Under the steel bed of a dispensing robot, upright ribs pass the weight of two linear drives down to the floor plate of a welded base. Measured from the middle of the floor's top face, the bed's underside is 70 mm up and reaches 170 mm to each side, the drives stand 97 mm left and right of the middle, and the 5 mm floor offers two slots of 30.6 × 8.4 mm, 120 mm to each side. One drive with its loaded table and a leaning operator brings 450 N, cables run fore and aft 25 to 55 mm above the floor on both sides, and the yearly need is 900. Over the front one of the three ribs, four M4 threads for the drives' covers go right through the bed, 36 and 158 mm to each side.

Bed and floor must be tied together while the cables keep a straight way through. A laser-cut plate of 8 mm mild steel S235 does both.

- **Size:** 324 × 70 mm. It ends 8 mm inside the bed's edges. The welds to the bed run along its faces and stop at the notches, which stay open for drill and tap.
- **Location:** two tabs, 30 mm wide and 4 mm deep, fit the floor's slots, so the rib stands in place without a jig. They end 1 mm short of the floor's underside.
- **Cable windows:** two of 136 × 44 mm, from 13 to 57 mm above the floor, with 8 mm corners.
- **Posts:** 24 mm in the middle and 14 mm at the ends.
- **Strength:** taking 450 N on the 13 mm band over one window, without help from the bed, the stress is 450 × 136 / 4 / (8 × 13² / 6) = 68 MPa. S235 yields at 235 MPa.
- **Notches:** on the front rib, drill and tap would run into an unbroken top edge where the bed's four M4 threads come through. So this edge has four half-round notches of 5 mm radius, 36 and 158 mm to each side of the middle; the outer two run out at the ends. All three ribs have them, and stay one part. The band keeps 8 mm under the inner ones, 24 mm from the window's end, and with the 450 N at mid-window the stress there is 225 × 24 / (8 × 8² / 6) = 63 MPa.

It needs no machining; the bed above is milled after welding.

The part in CadQuery (millimetres):

```python
"""Bed rib. The floor's top face is at z = 20, and the rib's front face at y = 0."""

import cadquery as cq

Z_FLOOR = 15
FLOOR_T = 5
RIB_T = 8
BED_T = 12
BED_HALF = 170
Z_BED = 102
Z_PAN = Z_FLOOR + FLOOR_T
Z_RIB = Z_BED - BED_T
RIB_POST = 24
RIB_WINDOW = 136
RIB_TABS = [-120, 120]
TAB_W = 30
BED_THREADS = [-36, 36, -158, 158]  # M4, right through the bed over the front rib
TAP_RELIEF = 10  # half-round notches in the top edge, where drill and tap come through the bed


def make_bed_rib():
    """A cross rib with two tabs that locate it in the floor and two cable windows."""
    plate = (
        cq.Workplane("XZ")
        .moveTo(0, (Z_PAN + Z_RIB) / 2)
        .rect(2 * (BED_HALF - 8), Z_RIB - Z_PAN)
        .extrude(-RIB_T)
    )
    tabs = (
        cq.Workplane("XZ")
        .pushPoints([(x, (Z_FLOOR + 1 + Z_PAN) / 2) for x in RIB_TABS])
        .rect(TAB_W, Z_PAN - Z_FLOOR - 1)
        .extrude(-RIB_T)
    )
    window_x = (RIB_POST + RIB_WINDOW) / 2
    windows = (
        cq.Workplane("XZ")
        .pushPoints([(-window_x, 55), (window_x, 55)])
        .rect(RIB_WINDOW, 44)
        .extrude(-RIB_T)
        .edges("|Y")
        .fillet(8)
    )
    reliefs = (
        cq.Workplane("XZ")
        .pushPoints([(x, Z_RIB) for x in BED_THREADS])
        .circle(TAP_RELIEF / 2)
        .extrude(-RIB_T)
    )
    return plate.union(tabs).cut(windows).cut(reliefs)


result = make_bed_rib()
```
